In a pallet truck's traction gearbox, this gear takes the drive from the motor's pinion: 19 teeth, module 1.5, 20°, 15 mm wide, 86.25 mm from the layshaft. It sits on a 20 mm seat against the end face of a second pinion cut on the layshaft; measured back from that face, the motor's pinion reaches 13 mm, the housing's wall begins at 14 mm, a 32 mm recess round the shaft goes on into the wall, and a bearing stands at 20 mm. Another shaft, 31 mm thick, runs parallel, 91 mm from the layshaft. The torque is up to 41 N m either way at about 500 rpm, in grease; 200 gears a year.

Centre distance and pinion fix the teeth: 2 x 86.25 / 1.5 - 19 = 96. The tip diameter is 147 mm, which passes the neighbouring shaft by 91 - 73.5 - 15.5 = 2 mm.

The tooth force is 41 / 0.072 = 570 N. Over a 12 mm face that is a nominal 32 MPa, so the face needn't be wider, and it stays within the pinion's width and 2 mm off the wall.

For a firm grip on the shaft, 12 mm is short. A 30 mm hub therefore reaches 6 mm further, into the recess, and stops 2 mm before the bearing. The bore is 0.02 mm under size for a press fit, with a 6 mm keyway for the reversing torque.

The blank is turned from 16MnCr5, hobbed and broached, then case-hardened for wear; the bore is ground afterwards to true it.

The part in FreeCAD (millimetres):

```python
"""Lay gear. Pressed on the layshaft, over a key.

z = 0 is the hub's end, toward the bearing; the face at z = 18 lies against the second pinion.
"""

import math
import FreeCAD as App
import Part
from FreeCAD import Vector

STAGE_1 = (1.5, 19, 96)
BACKLASH = 0.12
GEAR_1_X = (57, 63, 75)
LAY_SEAT = 20
KEYWAYS = {4: (2.5, 1.8), 5: (3, 2.3), 6: (3.5, 2.8), 8: (4, 3.3)}  # DIN 6885: depth in shaft and hub
NIP = 0.02
LEAD_IN = 0.5


def polar(radius, angle):
    return Vector(radius * math.cos(math.radians(angle)), radius * math.sin(math.radians(angle)), 0)


def rims(part, *places):
    """The round edges about z at each (diameter, height)."""
    rounds = [e for e in part.Edges if isinstance(e.Curve, Part.Circle)]
    return [e for e in rounds if any(
        abs(2 * e.Curve.Radius - d) < 0.005 and (e.Curve.Center - Vector(0, 0, z)).Length < 0.005 for d, z in places)]


def keyway(bore, width):
    """Section of a hub's keyway, toward +x."""
    reach = bore / 2 + KEYWAYS[width][1]
    corners = [(0, -width / 2), (reach, -width / 2), (reach, width / 2), (0, width / 2)]
    points = [Vector(x, y, 0) for x, y in corners]
    return Part.Face(Part.makePolygon(points + points[:1]))


def teeth(module, count, shift=0):
    """Involute teeth, 20 degrees, with a tooth on +x."""
    pressure, pitch = math.radians(20), module * count / 2
    base, tip, root = pitch * math.cos(pressure), pitch + module * (1 + shift), pitch - module * (1.25 - shift)
    involute = lambda angle: math.tan(angle) - angle
    half = (module * (math.pi / 2 + 2 * shift * math.tan(pressure)) - BACKLASH) / (2 * pitch) + involute(pressure)
    low = max(base + 0.02, root + 0.3 * module)
    flank = [(r, math.degrees(half - involute(math.acos(base / r)))) for r in (low + (tip - low) * k / 4 for k in range(5))]
    foot = flank[0][1] + math.degrees(0.28 * module / root)
    side = [(root, foot), *flank, ((2 * root + low) / 3, (foot + 3 * flank[0][1]) / 4)]
    arcs = []
    for turn in (k * 360 / count for k in range(count)):
        rising, falling = ([polar(r, turn + way * a) for r, a in side] for way in (-1, 1))
        arcs += [
            Part.Arc(rising[0], rising[6], rising[1]), Part.Arc(rising[1], rising[3], rising[5]),
            Part.Arc(rising[5], polar(tip, turn), falling[5]),
            Part.Arc(falling[5], falling[3], falling[1]), Part.Arc(falling[1], falling[6], falling[0]),
            Part.Arc(falling[0], polar(root, turn + 180 / count), polar(root, turn + 360 / count - foot))]
    return Part.Face(Part.Wire([arc.toShape() for arc in arcs]))


hub, wide, bore = GEAR_1_X[1] - GEAR_1_X[0], GEAR_1_X[2] - GEAR_1_X[0], LAY_SEAT - NIP
gear = teeth(STAGE_1[0], STAGE_1[2]).translated(Vector(0, 0, hub)).extrude(Vector(0, 0, wide - hub))
gear = gear.fuse(Part.makeCylinder(30 / 2, hub)).removeSplitter()
gear = gear.cut(Part.makeCylinder(bore / 2, wide)).removeSplitter()
gear = gear.makeChamfer(LEAD_IN, rims(gear, (bore, 0), (bore, wide), (30, 0)))
gear = gear.cut(keyway(LAY_SEAT, 6).extrude(Vector(0, 0, wide)))

result = gear
Part.show(result)
```
